- Covers the screws of a seam between two pieces of a robot arm, against dirt and splashes.
- Seat: a groove 87.6 mm in diameter and 10.5 mm wide, 1.2 mm deep between 90 mm shoulders.
- Eight countersunk M4 heads lie 0.1 mm under the groove's floor at their middles, which are 5 mm from one edge. The heads are flat and the floor is round, so their rims stand up to 0.13 mm over it.
- A dealer must be able to lift it off by hand and use it again.
- Sees oil mist and skin contact; the seam itself doesn't move.
- Each arm has three such seams: 7,500 a year.

A plain elastic band needs no fastener and comes off by hand. NBR is the choice because of the oil mist.

Before it is fitted, the band has a bore of 85 mm and is 88.3 mm outside. The bore is 2.6 mm under the seat, so the band sits with a stretch of 3.1%. Extruded tube of this size can come out about 0.8 mm large in the bore. A bore only 0.5 mm under the seat could then be 87.9 mm, and the band would lie loose on its 87.6 mm seat and let splashes under. From 85 mm the largest bore is 85.8 mm, which still stretches by 2.1%.

To pass the 90 mm shoulders the band stretches by 5.9%, which rubber does easily and often. It is cut 10.5 mm wide, and the stretch on its seat draws it in to about 10.3 mm. That fills the groove but for 0.2 mm, so it covers the screw heads and can't wander.

The wall is 1.65 mm in a groove 1.2 mm deep. The band therefore stands about 0.4 mm proud, and that gives a thumb an edge to lift.

The section is the same along its whole width, so the rings are cut from extruded tube. No mould is needed, and the width is set at the cutter.

CAD program (CadQuery, mm):

```python
"""Large flat ring."""

import cadquery as cq

BAND_T, BAND_PROUD, BAND_STRETCH = 1.2, 0.45, 1.3  # the stretch, on the radius, outdoes the tolerance of extruded tube

r = 45  # of barrel and branch
band = 10.5  # width of the flat ring, and depth of a seam's socket


def make_flat_ring(r, band):
    """With the diameters that it has before it is stretched onto its seat."""
    return (
        cq.Workplane("XY")
        .circle(r + BAND_PROUD - BAND_STRETCH)
        .circle(r - BAND_T - BAND_STRETCH)
        .extrude(-band)
    )


result = make_flat_ring(r, band)
```
